At the elbow of a parallel robot, a pair of rods hangs on two plastic balls. Design the bar that seats them.

Take the bar's middle as datum. The ball centres are 21 mm to each side on its axis, and the balls are 10.88 mm in diameter. Springs press each ball inward with about 12 N, and nothing else holds it. A stall adds up to 45 N across the bar at each ball, which mustn't wedge the ball out. The rods swing through 120° about the bar and up to 40° sideways; their near surface is 5 mm outside the ball's centre. The joints are greased by hand and have no seals.

The bar sits in a 13 mm bore in the middle of a 10 mm thick arm. Two M3 x 12 screws come in through the arm's edges, opposite each other, and reach to 0.5 mm from the bar's axis. Yearly need: 4.

A load across the bar must meet a wall that doesn't slope outward. Each cup is therefore a full half sphere of 11 mm, and the 42 mm bar ends exactly at the ball centres. The 0.12 mm over the ball's diameter leaves room for a plastic ball to swell.

That settles only the load square to the bar. A rod pushes and pulls along itself, so at 40° of sway a stall also draws one ball of the pair outward, with 45 N x tan 40° = 38 N. No half sphere stops that, and springs of 12 N would let the ball leave its cup. I therefore ask the springs' designer for at least 45 N inward on each ball, which leaves 7 N to spare.

The springs pull on the rods 45 mm from the balls, so they then bend them 45 / 12 = 3.75 times as hard. I ask the rods' designer for 10 x 8 mm carbon tube in place of 7 x 5 mm: it is 3.3 times as stiff, and bows little further than the thinner tube does at 12 N. Its near surface stays 5 mm outside the ball's centre, so the bar suits both. The saddles on the balls' necks and the clips that hold the springs fit a 7 mm tube, so I ask for these to be made for 10 mm too.

I turn the bar from aluminium, which gives a smooth, hard seat and holds the locking threads. At 12.96 mm it slides into the arm's bore. The diameter also suits the sideways sway: at 40° the bar's rim, with its 0.3 mm chamfer, comes 4 mm out toward the rod, which is 5 mm away. A much thicker bar would touch.

A 4 mm pocket behind each cup, 7.5 mm deep from the end, stores grease. One M3 thread runs right across the middle and takes both screws. Bending there is slight: 45 N at 16 mm from the arm's face gives about 3 MPa in the full section.

CAD program (CadQuery, mm):

```python
"""Crossbar."""

import cadquery as cq

EDGE = 0.3  # lead-in and edge break
FIT_PLAY = 0.04
BALL_D = 11
BALL_SPAN = 42
CUP_RELIEF_D = 4
CUP_RELIEF_DEPTH = 7.5
BAR_D, BAR_L = 13, BALL_SPAN  # each cup is a full half sphere, so that a load across the bar doesn't wedge its ball out


def cup():
    """The room of one ball seat, with its grease pocket, in the upper end of a bar along z."""
    tip_h = 0.3 * CUP_RELIEF_D
    ball = cq.Workplane("XY", origin=(0, 0, BALL_SPAN / 2)).sphere(BALL_D / 2)
    relief = (
        cq.Workplane("XY", origin=(0, 0, BAR_L / 2))
        .circle(CUP_RELIEF_D / 2)
        .extrude(-CUP_RELIEF_DEPTH)
    )
    tip = cq.Solid.makeCone(
        0, CUP_RELIEF_D / 2, tip_h, pnt=cq.Vector(0, 0, BAR_L / 2 - CUP_RELIEF_DEPTH - tip_h)
    )
    return ball.union(relief).union(cq.Workplane(obj=tip))


bar = (
    cq.Workplane("XY")
    .circle((BAR_D - FIT_PLAY) / 2)
    .extrude(BAR_L / 2, both=True)
    .edges("%CIRCLE and (>Z or <Z)")
    .chamfer(EDGE)
    .cut(cup())
    .cut(cup().rotate((0, 0, 0), (1, 0, 0), 180))
    .cut(cq.Workplane("XZ").circle(3 / 2).extrude(BAR_D, both=True))
)

result = bar
```
